- Closes a small oven that shrinks 60 mm sleeves onto fibre joints. A fingertip opens it.
- Datum: the oven's flat bed (z = 0) and the trough's centreline (y = 0, rear positive); x from the middle.
- Trough: 64 × 7 mm, up to 200 °C, edges 1.5 mm above the bed.
- Fibres with coverings up to 3 mm leave along y = 0 at both ends, in a bed groove 0.8 mm deep.
- Hinge: 2 mm pins at y = 6, z = 3, reaching in to x = ±40 through housing lugs at x = ±45 to ±48.
- Separate end clamps start at x = ±48.3.
- Ahead of y = −7.4 the housing steps up to z = 3.5; its front edge, rounded to 2.3 mm, is at y = −14.6.
- A rib behind the hinge, its top corner at y = 8.9, z = 3, must stop the lid at 120°.
- A 3 × 1 mm magnet in the bed at (44, −4.5) holds the lid shut. A magnetic switch under (−44, −4.5) senses it.
- 20,000 a year.

Heat picks the material: over a 200 °C trough, glass-filled PPS keeps its shape. It also moulds the hinge, the tab and the pockets in one shot, with a pin slide at each end for the hinge holes.

The lid is 95.6 mm long, 0.5 mm short of the clamps at each end, and 4 mm thick at its front edge. Over the trough it is hollowed 2.5 mm deep, which clears the trough's edges by 1 mm and leaves a roof 1.6 mm thick at its thinnest. A notch 2.4 mm deep runs out to both ends; with the bed's groove it passes a 3 mm covering.

Slots at the rear clear the lugs, and 2.1 mm holes take the pins. The hinge edge has a flat 2.5 mm above the pivot, which lands on the rib at 120°.

Two pockets take 3 × 1 mm magnets, one to hold and one for the switch. At the left a tab 18 mm wide reaches forward over the housing, and its underside rises to let a fingertip in.

CAD program (OpenSCAD, mm):

```openscad
// Oven lid, in the whole product's coordinates: the bed is at z = 111.5 and the trough's centreline at y = 76.

$fn = 96;

SHUT_OFF = 3;
OVEN_TOP = 115;
OVEN_BED = 111.5;
OVEN_PIVOT = [82, 114.5];
OVEN_LUGS = [[45, 48], [53.3, 56]];
LID_TAB = [-47, -29];
TROUGH_Y = 76;
OVEN_MAGNET_Y = 71.5;
LID_MAGNET_X = 44;

eps = 0.01;

// The arc of radius r that rounds corner p on the way from a to b.
function fillet(a, p, b, r) =
    let (
        u = (a - p) / norm(a - p),
        v = (b - p) / norm(b - p),
        half = acos(u * v) / 2,
        centre = p + (u + v) / norm(u + v) * r / sin(half),
        start = p + u * r / tan(half) - centre,
        from = atan2(start[1], start[0]),
        sweep = (cross(u, v) < 0 ? 1 : -1) * (180 - 2 * half),
        steps = ceil($fn * abs(sweep) / 360)
    )
    [for (i = [0:steps]) centre + r * [cos(from + sweep * i / steps), sin(from + sweep * i / steps)]];

// Stands a side view, drawn in y and z, up along x.
module along_x(length, center = false) {
    rotate([90, 0, 90])
        linear_extrude(length, center = center)
            children();
}

// The lid's side view, extruded by half its length to either side.
module oven_leaf(front_top, half) {
    y = OVEN_PIVOT[0];
    z = OVEN_PIVOT[1];
    front = [69, OVEN_BED];
    back_top = [y - 4.2, front_top + 0.4];
    along_x(2 * half, center = true)
        polygon(concat(
            [front, [y - 3, OVEN_BED]],
            [for (i = [0:$fn / 2]) let (a = -90 + 360 * i / $fn) OVEN_PIVOT + 2.5 * [cos(a), sin(a)]],
            [[y - 3.5, z + 2.5], back_top],
            fillet(back_top, [69.07, front_top], front, 1)
        ));
}

TAB_UNDERSIDE = [[69, OVEN_BED], [68.9, OVEN_TOP + 0.2], [66, OVEN_TOP + 0.2], [61.5, OVEN_TOP + 1.5]];
TAB_TOP = [[61.6, OVEN_TOP + 3], [66.2, OVEN_TOP + 1.7], [69.5, OVEN_TOP + 1.7], [72, OVEN_TOP + 0.4], [72, OVEN_BED]];

// a fingertip lifts it here
module tab() {
    translate([LID_TAB[0], 0, 0])
        along_x(LID_TAB[1] - LID_TAB[0])
            polygon(concat(
                TAB_UNDERSIDE,
                fillet(TAB_UNDERSIDE[3], TAB_TOP[0], TAB_TOP[1], 0.6),
                fillet(TAB_TOP[0], TAB_TOP[1], TAB_TOP[2], 5),
                fillet(TAB_TOP[1], TAB_TOP[2], TAB_TOP[3], 2),
                [TAB_TOP[3], TAB_TOP[4]]
            ));
}

module lug_gap() {
    translate([OVEN_LUGS[0][0] - 0.3, 79, 110])
        cube([50 - (OVEN_LUGS[0][0] - 0.3), 11, 10]);
}

module pivot_hole() {
    translate([39.5, 0, 0])
        along_x(45 - 39.5)
            translate(OVEN_PIVOT)
                circle(d = 2.1);
}

module hinge() {
    lug_gap();
    pivot_hole();
}

module pocket() {
    height = 114 - OVEN_BED;
    hull()
        for (x = [-38.3 + 1, 38.3 - 1], y = [71 + 1, 81.5 - 1])
            translate([x, y, OVEN_BED - eps])
                cylinder(
                    h = height + eps,
                    r1 = 1 + eps * tan(SHUT_OFF),
                    r2 = 1 - height * tan(SHUT_OFF)
                );
}

module jacket_notch() {
    height = 113.9 - OVEN_BED;
    bottom = 1.8 + eps * tan(SHUT_OFF);
    top = 1.8 - height * tan(SHUT_OFF);
    translate([0, TROUGH_Y, OVEN_BED])
        along_x(2 * 50, center = true)
            polygon([[-bottom, -eps], [bottom, -eps], [top, height], [-top, height]]);
}

module magnets() {
    for (x = [-LID_MAGNET_X, LID_MAGNET_X])
        translate([x, OVEN_MAGNET_Y, OVEN_BED - eps])
            cylinder(h = 1 + eps, d = 3.1);
}

module lid() {
    difference() {
        union() {
            oven_leaf(115.5, 47.8);
            tab();
        }
        hinge();
        mirror([1, 0, 0]) hinge();
        pocket();
        jacket_notch();
        magnets();
    }
}

lid();
```
